A robot's first link is bolted to its shoulder drive from above, through a round well 52 mm across. The well needs a lid, to keep dust and dropped screws off the bolt heads. Around the well the link's top is flat out to 84 mm diameter. It is cast aluminium, and can be machined to suit the lid.

The link swings at up to 600° a second, so the lid must not come loose. It carries no load beyond a knock. A fitter takes it off only when the arm is dismantled. It is in plain view on the painted arm. 40 a year.

A plain disc does the job: 6061 sheet, 2 mm thick, cut by laser and painted. Set into a recess of its own thickness, it lies level with the link and has no edge to catch.

The diameter is 76 mm. That gives a 12 mm wide seat round the well and leaves nearly 4 mm of the link's flat top outside the recess.

Two M3 screws hold it, in 3.4 mm holes 32 mm to either side of the middle. That is halfway across the seat, so hole edge and well, and hole edge and rim, are both 4.3 mm apart. Two are enough, because the recess already locates the disc and its own weight presses it onto the seat. Threadlocker keeps them in while the link swings.

CAD program (FreeCAD, mm):

```python
"""Link cap."""

import FreeCAD as App
import Part
from FreeCAD import Vector

CAP_D = 76
CAP_T = 2
CAP_SCREW_X = 32
CLEAR = {3: 3.4, 4: 4.5, 5: 5.5, 6: 6.6, 8: 9}
BOTH = (-1, 1)

CAP_SCREWS = [(s * CAP_SCREW_X, 0) for s in BOTH]

cap = Part.makeCylinder(CAP_D / 2, CAP_T, Vector(0, 0, -CAP_T))
for x, y in CAP_SCREWS:
    cap = cap.cut(Part.makeCylinder(CLEAR[3] / 2, CAP_T + 2, Vector(x, y, -CAP_T - 1)))

result = cap
Part.show(result)
```
